Behind a car radio's knobs sits a flat front panel that frames the dial and lets five buttons through. Datum: midway between the control shafts, on the panel's front surface.

- It lies in a well 177.6 wide, from 20.3 below to 27.3 above the datum. The well's floor is 2 mm behind the front surface and has an opening ±47.5 wide, from −19 to 26.8.
- M10 bushes at ±65, clamped by nuts on 18 mm washers.
- Five buttons at 17.2 mm pitch, centred 12.5 below. Their largest section is 15.8 wide, from 5.9 below to 5.6 above their centre. They slide 9 mm in and 6.5 mm out.
- The dial window's front lies 4.2 mm behind the front surface; ±43.3, from −3 to 19.7, must be visible, from 25° above.
- 70 °C; no side slides in the mould.
- Yearly need: 50,000.

The panel needs many openings and a recess in one visible surface, so I mould it in black ABS, 177 × 47 mm and 2 mm thick, parted at its back.

The button openings are 16.2 × 12.1 mm. That leaves 0.2 mm at each side and 0.3 mm above and below the largest button section. At 17.2 mm pitch the webs between them are only 1 mm wide, which is the panel's most delicate place.

Round the dial the panel deepens to 4 mm, ending 0.2 mm in front of the window, so the window's edge stays hidden. The recess flares forward, most of all at its top, which rises from 19.8 to 26 mm. A driver looking down from 25° then sees the whole dial, as the brief wants: 3 mm deep, the line of sight to the window's 19.7 mm passes at 19.7 + 1.2 × tan 25° = 20.26 mm, and the recess's top stands at 20.3 mm; at its back the line passes at 19.7 + 0.2 × tan 25° = 19.79 mm, and the top stands at 19.8 mm. A top at only 19.75 mm, 3 mm deep, would hide the upper 0.5 mm of the dial. The same flare is the mould's draft. The surround behind it fits the well's opening. The bush holes are 10.4 mm, which leaves a little room for centring.

The model, in FreeCAD:

```python
"""Faceplate."""

import FreeCAD as App
import Part
from FreeCAD import Vector

SHAFT_X = 65
WALL = 2
FACE_W, FACE_LOW, FACE_TOP = 177, -20, 27
DIAL_W, DIAL_LOW, DIAL_TOP, DIAL_DEPTH = 86.6, -3, 19.7, 4
BUTTON_W = 15.8
BUTTON_LOW, BUTTON_TOP = (-5.9, -5.3), (5.6, 5.2, 3.8)  # from the rear to the front
KEY_PITCH = 17.2
KEY_Z = -12.5
KEY_X = [KEY_PITCH * i for i in range(-2, 3)]
BUSH_D = 10


def span(x0, x1, y0, y1, radius, z=0):
    """A rounded rectangle between its edges, at height z."""
    corners = [
        (x1 - radius, y0 + radius, 270),
        (x1 - radius, y1 - radius, 0),
        (x0 + radius, y1 - radius, 90),
        (x0 + radius, y0 + radius, 180),
    ]
    arcs = [Part.makeCircle(radius, Vector(x, y, z), Vector(0, 0, 1), a, a + 90) for x, y, a in corners]
    edges = []
    for arc, following in zip(arcs, arcs[1:] + arcs[:1]):
        edges += [arc, Part.makeLine(arc.Vertexes[-1].Point, following.Vertexes[0].Point)]
    return Part.Wire(edges)


half = DIAL_W / 2
plate = Part.Face(span(-FACE_W / 2, FACE_W / 2, FACE_LOW, FACE_TOP, 2)).extrude(Vector(0, 0, -WALL))
holes = [Part.makeCylinder((BUSH_D + 0.4) / 2, WALL, Vector(x, 0, -WALL)) for x in (-SHAFT_X, SHAFT_X)]

keys = [
    Part.Face(
        span(x - BUTTON_W / 2 - 0.2, x + BUTTON_W / 2 + 0.2, KEY_Z + BUTTON_LOW[0] - 0.3, KEY_Z + BUTTON_TOP[0] + 0.3, 0.6)
    ).extrude(Vector(0, 0, -WALL))
    for x in KEY_X
]

# back of the dial's recess
back = Part.makeLoft([
    span(-half - side, half + side, DIAL_LOW - side, top, 2, z)
    for z, side, top in ((-WALL, 2.4, FACE_TOP - 0.6), (-DIAL_DEPTH, 2, DIAL_TOP + 2))
], True)

# its top clears the line of sight to the dial's top from 25 degrees above
recess = Part.makeLoft([
    span(-half - side, half + side, DIAL_LOW - side / 3, top, 1.2, z)
    for z, side, top in ((0, 1, FACE_TOP - 1), (1 - DIAL_DEPTH, 0.05, DIAL_TOP + 0.6), (-DIAL_DEPTH, 0, DIAL_TOP + 0.1))
], True, True)

result = plate.cut(holes + keys).fuse(back).cut(recess).removeSplitter()
Part.show(result)
```
